A handling arm's cables rise through the hollow centre of its swivel axis. They need a fixed lining that keeps them off the turning parts and keeps the reducer's grease out. Heights count from the floor of its recess in the base.
- Recess: 84 mm across, 4 deep. The reducer's fixed output face closes it from above.
- From 4 to 56: the reducer's fixed bore, 66 mm, to be sealed against grease.
- From 56 to 106: a hollow shaft of 61 mm bore, turning at up to 1,020 rpm.
- From 120.5 to 128.5: a lip seal for a 60 mm shaft, turning with the turret at 170°/s.
- The turret's top is at 147. A rubber edge guard with a 10 mm skirt goes over the end and must not rub there.
- As much room for cables as possible.

Everything here is round and concentric, so I turn it in one piece from thick-walled 6061 tube. The seal's lip fixes the outside at 60 mm, which also leaves 0.5 mm all round inside the fast hollow shaft. With a 3 mm wall the bore is 54 mm.

The foot is a flange 4 mm thick that fills the recess, so the reducer clamps it when it is bolted down and no screws are needed. Just above, the tube thickens to 65.9 mm to fill the reducer's bore. A groove there, centred 11 mm up, holds a 3 mm O-ring against the grease.

Bare aluminium would wear under a rubbing lip, so the tube is hard anodised. The top end has a long 30° lead-in, because the seal has to slide over it without being cut. At 160 mm long, the tube stands 13 mm above the turret, and the guard's skirt stays clear of it.

The part in CadQuery (millimetres):

```python
"""Cable tube."""

import cadquery as cq

LEAD_IN = 0.5
RAMP = (1.5, 2.6)  # across and along: the 30 degree lead-in of whatever a seal or a spline is pushed over
SLIP = 0.04
SWIVEL_RV_BORE = 66
TUBE_FLANGE_D, TUBE_FLANGE_T = 84, 4
ORING_CORD, TUBE_ORING_AT, TUBE_L = 3, 11, 160

flange_r = (TUBE_FLANGE_D - SLIP) / 2
seat_r = (SWIVEL_RV_BORE - 0.1) / 2
groove_r = (SWIVEL_RV_BORE - 1.6 * ORING_CORD) / 2
groove_start, groove_end = TUBE_ORING_AT - 2, TUBE_ORING_AT + 2
seat_end = 18
tube_r, bore_r = 60 / 2, 54 / 2

# The outside and the bore, each with z rising.
outside = [
    (flange_r - LEAD_IN, 0),
    (flange_r, LEAD_IN),
    (flange_r, TUBE_FLANGE_T - LEAD_IN),
    (flange_r - LEAD_IN, TUBE_FLANGE_T),
    (seat_r, TUBE_FLANGE_T),
    (seat_r, groove_start - LEAD_IN),
    (seat_r - LEAD_IN, groove_start),
    (groove_r, groove_start),
    (groove_r, groove_end),
    (seat_r - LEAD_IN, groove_end),
    (seat_r, groove_end + LEAD_IN),
    (seat_r, seat_end - LEAD_IN),
    (seat_r - LEAD_IN, seat_end),
    (tube_r, seat_end),
    (tube_r, TUBE_L - RAMP[1]),
    (tube_r - RAMP[0], TUBE_L),
]
bore = [
    (bore_r + LEAD_IN, 0),
    (bore_r, LEAD_IN),
    (bore_r, TUBE_L - LEAD_IN),
    (bore_r + LEAD_IN, TUBE_L),
]

result = (
    cq.Workplane("XZ")
    .polyline(outside + bore[::-1])
    .close()
    .revolve(360, (0, 0, 0), (0, 1, 0))
)
```
